Six loose blades swing under this disc, which spins at 2,800 rpm in a robotic mower. Heights are from the blades' underside, z 0.

Above, a hub centres the disc on a 14 mm spigot that reaches down to z 8. Its flange, 36 mm wide, seats at z 10.5 and has three M4 threads at radius 13.5. The blades pivot at radius 64, each on an M4 shoulder screw whose shoulder ends at z 1.2, in a brass insert 5 mm wide and 6 long. A blade is 18 mm wide, weighs 2.4 g and reaches 26 mm to one side of its pivot and 9 to the other. The deck's screw heads hang down to z 21.8.

Stones will push blades back, and they should then hide under the disc. The motor gives up to 0.33 Nm. We need 40,000 a year, for wet grass and sun.

A blade pushed right back still reaches 9 mm outside its pivot, to radius 73. That sets the disc's radius: 73 mm, so a retracted blade is covered but for its corners, which stand out by 0.6 mm.

The disc is dished. Its rim runs at z 1.2, close over the blades, while the middle rises to z 8. The heads of the three hub screws then sit well above the cut grass.

Each blade pulls outward with 0.0024 x 0.0725 x 293² = 15 N. A boss 10 mm wide round each insert spreads that into the 2.5 mm wall, and the insert lets blades be changed often without wearing the thread. A turned-up edge stiffens the rim.

Glass-filled nylon is tough enough for stones, and moulding forms dish, bosses and edge in one shot. A steel disc would need separate nuts for the blades.

The holes for the inserts are 4.6 mm wide, 0.4 mm less than the inserts. In a hole of 5 mm a knurl melted in there would find nothing to grip, and an insert could turn or come out with its blade. The insert's maker may ask for a slightly different hole; that is to be settled before the mould is made. The inside corners at the feet of the bosses and of the turned-up edge are rounded by 0.8 mm, since a stone's blow would start a crack in a sharp one.

The part in FreeCAD (millimetres):

```python
"""Disc."""

import math
import FreeCAD as App
import Part
from FreeCAD import Vector

DRAFT = 1
ROOT = 0.8  # radius of the inside corners under the bosses and the turned-up edge
INSERT_HOLE = 4.6  # the inserts are 5 wide, and their knurl is melted in
BLADES = 6
BLADE_PIVOT_R = 64
DISC_R, DISC_T, DISC_RIM_Z, DISC_HUB_Z, DISC_SCREW_R = 73, 2.5, 1.2, 8, 13.5
CUTTER_HUB = [(14, 8, 10.5), (36, 10.5, 16.5), (20, 16.5, 23.5)]


def tan(degrees):
    return math.tan(math.radians(degrees))


def polar(radius, degrees):
    return radius * math.cos(math.radians(degrees)), radius * math.sin(math.radians(degrees))


def outline(corners):
    """The lines and arcs round corners (r, z, radius)."""
    points = [Vector(c[0], 0, c[1]) for c in corners]
    arcs = []
    for k, (here, corner) in enumerate(zip(points, corners)):
        come = (here - points[k - 1]).normalize()
        go = (points[(k + 1) % len(points)] - here).normalize()
        if len(corner) < 3:
            arcs.append((here,))
            continue
        turn = come.getAngle(go)
        radius = corner[2]
        back = radius * math.tan(turn / 2)
        middle = here + (go - come).normalize() * (radius * (1 / math.cos(turn / 2) - 1))
        arcs.append((here - come * back, middle, here + go * back))
    edges = []
    for arc, following in zip(arcs, arcs[1:] + arcs[:1]):
        if len(arc) == 3:
            edges.append(Part.Arc(*arc).toShape())
        edges.append(Part.LineSegment(arc[-1], following[0]).toShape())
    return edges


def post(at, d, z0, z1, draft=DRAFT):
    """A round of diameter d at z0, drawn to z1 and narrowing by the draft."""
    base, axis, height = Vector(at[0], at[1], z0), Vector(0, 0, z1 - z0), abs(z1 - z0)
    if draft:
        return Part.makeCone(d / 2, d / 2 - height * tan(draft), height, base, axis)
    return Part.makeCylinder(d / 2, height, base, axis)


def turned(profile):
    """The profile (r, z, corner radius) revolved about z."""
    return Part.Face(Part.Wire(outline(profile))).revolve(Vector(0, 0, 0), Vector(0, 0, 1), 360)


def disc_screws():
    return [polar(DISC_SCREW_R, 60 + 120 * k) for k in range(3)]


def blade_pivots():
    return [polar(BLADE_PIVOT_R, 360 / BLADES * k) for k in range(BLADES)]


rim, hub, t, bore = DISC_RIM_Z, DISC_HUB_Z, DISC_T, CUTTER_HUB[0][0] / 2 + 0.05
disc = turned([
    (bore, hub), (24, hub, 10), (54, rim, 12), (DISC_R, rim, 1),
    (DISC_R - 0.1, rim + 5), (DISC_R - 2, rim + 5), (DISC_R - 2.1, rim + t, ROOT),
    (54.3, rim + t, 10), (24.3, hub + t, 12), (bore, hub + t),
])
disc = disc.fuse([post(at, 10, rim + 8.5, rim + 1, -DRAFT) for at in blade_pivots()]).removeSplitter()
feet = [e for e in disc.Edges
        if isinstance(e.Curve, Part.Circle) and abs(e.CenterOfMass.z - rim - t) < 0.01 and e.Length < 40]  # of the bosses
disc = disc.makeFillet(ROOT, feet)
disc = disc.cut([post(at, INSERT_HOLE, rim, rim + 7, 0) for at in blade_pivots()]
                + [post(at, 4.4, hub, hub + t, 0) for at in disc_screws()])

result = disc
Part.show(result)
```
